The plastic control head of a walk-behind base slips over the end of a steel steering tube, 38 mm outside and 32 mm inside. Two M6 screws hold it, entering from one side 10 and 30 mm from the tube's end, and the 3 mm tube wall is too thin for their threads. This insert supplies the threads. The head's socket bottoms 2 mm beyond the tube's end. A cable connector 14.5 mm in diameter lies inside and has to be drawn out through the same end, with its lead. It plugs into a panel socket on the floor of the head's socket, whose flange, 15 mm across and 2 mm thick, stands inside the insert's mouth. A 400 N push on one handgrip twists the joint with up to 52 Nm. Thirty are needed each year.

Two limits fix the ring: 32 mm of tube outside it and the panel socket's 15 mm flange inside it, which is a little wider than the connector. I turn it from C45 bar with a 16 mm bore and 31.7 mm outside diameter. The wall of 7.85 mm gives each M6 screw more than its own diameter of thread.

The body reaches 40 mm into the tube, 10 mm past the inner screw. A 2 mm collar, 37 mm across, stops on the tube's end, which sets the threads at the depth of the tube's holes, and it meets the socket's floor. The ring can still turn, so two greased M6 screws through those holes keep the threads in line until the compound has cured. The 0.15 mm gap all round is for retaining compound. Over 40 mm of length, 52 Nm shears the bond at about 0.8 MPa, which is light.

Both mouths of the bore are chamfered 1 mm, so that the lead and connector do not catch. Zinc plating protects the steel.

The part in build123d (millimetres):

```python
"""Tube nut. Gives the head's two screws their thread, and the tube's end a smooth mouth for the lead.

z runs along the tube toward its end, which is at z = 50; the screws, 10 and 30 mm from that end, are at z = 40 and 20.
"""

from build123d import *

TUBE_D = 38
TUBE_IN_HEAD = 52
TUBE_SCREWS = (20, 40)
TUBE_NUT_D, TUBE_NUT_BORE, TUBE_NUT_FROM, TUBE_END = 31.7, 16, 10, TUBE_IN_HEAD - 2
TUBE_NUT_SECTION = [(TUBE_NUT_BORE / 2, TUBE_NUT_FROM, 1), (TUBE_NUT_D / 2, TUBE_NUT_FROM, 1), (TUBE_NUT_D / 2, TUBE_END), (TUBE_D / 2 - 0.5, TUBE_END), (TUBE_D / 2 - 0.5, TUBE_IN_HEAD, 0.5), (TUBE_NUT_BORE / 2, TUBE_IN_HEAD, 1)]


def chamfered(section):
    """The corners of a half section, its chamfers worked in."""
    points = []
    for k, (r, z, *size) in enumerate(section):
        corner = Vector(r, z)
        ends = [Vector(*section[j % len(section)][:2]) for j in (k - 1, k + 1)]
        points += [tuple(corner + (end - corner).normalized() * size[0])[:2] for end in ends] if size else [(r, z)]
    return points


def half_section(section):
    return Face(Wire.make_polygon([(r, 0, z) for r, z in chamfered(section)]))


with BuildPart() as nut:
    revolve(half_section(TUBE_NUT_SECTION), Axis.Z)
    with Locations(*[Location((TUBE_NUT_D / 2, 0, z), (0, 90, 0)) for z in TUBE_SCREWS]):
        Hole(6 / 2, TUBE_NUT_D / 2)

result = nut.part
```
